The camera head of an underwater robot is open at its back and has to be closed and joined to a tubular neck, watertight at 0.5 bar, with a passage for a few thin wires. The head ends in a flat face about 62 mm square, with a 48 mm round mouth and M3 inserts on a 51 mm square; on the same centre line, the neck is a 50 mm tube with a 36 mm bore, an O-ring of 40 mm bore in its end face and pilots for 3 mm screws in four 7 mm bosses inside the bore, on a 16 mm radius at 45° to the head's sides. The neck is fitted first and the head is then screwed on from behind; two are made a year.

Both faces have to seal, so the piece is milled from 6061. It is 62 mm square like the head's back, and 7 mm thick.

On the head's side a 47.5 mm pilot, 2 mm high, centres it in the mouth. Round that runs a groove 2 mm deep for an O-ring of 51 mm bore, which squeezes its 2.5 mm cord by 20%. On the other side a 50.5 mm recess, 1 mm deep, centres the neck and gives its O-ring a flat floor.

The order of fitting decides the screws. Four countersunk ones go in from the head's side into the neck, inside both rings and so dry. Four cap screws come from behind into the head, outside the rings. Their counterbores leave 3.5 mm under the heads. A 22 mm hole passes the wires and stays clear of the neck screws.

The model, in FreeCAD:

```python
"""Head plate. Z points forward; the head shell sits on z = 0."""

import math
import FreeCAD as App
import Part
from FreeCAD import Vector

PLAY = 0.25
LEAD_IN = 0.4
GROOVE_W = 3.4
GROOVE_H = 2
HEAD_RING = 51
HEAD_MOUTH = 48
HEAD_BOLTS = 51
PLATE_W, PLATE_T, PLATE_R = 62, 7, 3
PILOT_H = 2
NECK_SEAT = 1
PLATE_HOLE = 22
NECK_SCREW_R = 16
BARREL_D = 50


def corners(square):
    return [(a * square / 2, b * square / 2) for a, b in ((1, 1), (-1, 1), (-1, -1), (1, -1))]


def polar(radius, degrees):
    return radius * math.cos(math.radians(degrees)), radius * math.sin(math.radians(degrees))


NECK_SCREWS = [polar(NECK_SCREW_R, 45 + 90 * k) for k in range(4)]


def ring_groove(ring):
    inner = ring / 2 - 0.2
    base = Vector(0, 0, -GROOVE_H)
    outside = Part.makeCylinder(inner + GROOVE_W, GROOVE_H + 1, base)
    # The core is longer at both ends, so it clears the ring completely
    core = Part.makeCylinder(inner, GROOVE_H + 3, base - Vector(0, 0, 1))
    return outside.cut(core)


plate = Part.makeBox(PLATE_W, PLATE_W, PLATE_T, Vector(-PLATE_W / 2, -PLATE_W / 2, -PLATE_T))
plate = plate.makeFillet(PLATE_R, [e for e in plate.Edges if e.BoundBox.ZLength > PLATE_T / 2])

pilot = Part.makeCylinder(HEAD_MOUTH / 2 - PLAY, PILOT_H)
pilot = pilot.makeChamfer(LEAD_IN, [e for e in pilot.Edges if e.CenterOfMass.z > PILOT_H - 0.01])
plate = plate.fuse(pilot).removeSplitter()

# The groove tool rises above z = 0 only outside the pilot
plate = plate.cut(ring_groove(HEAD_RING))

through = PLATE_T + PILOT_H + 2
below = -PLATE_T - 1
plate = plate.cut(Part.makeCylinder(PLATE_HOLE / 2, through, Vector(0, 0, below)))
for x, y in NECK_SCREWS:
    plate = plate.cut(Part.makeCylinder(1.7, through, Vector(x, y, below)))
    plate = plate.cut(Part.makeCone(0, 3, 3, Vector(x, y, PILOT_H - 3)))

plate = plate.cut(Part.makeCylinder(BARREL_D / 2 + PLAY, NECK_SEAT + 1, Vector(0, 0, below)))
for x, y in corners(HEAD_BOLTS):
    plate = plate.cut(Part.makeCylinder(1.7, through, Vector(x, y, below)))
    plate = plate.cut(Part.makeCylinder(3, 3.5 + 1, Vector(x, y, below)))

result = plate.removeSplitter()
Part.show(result)
```
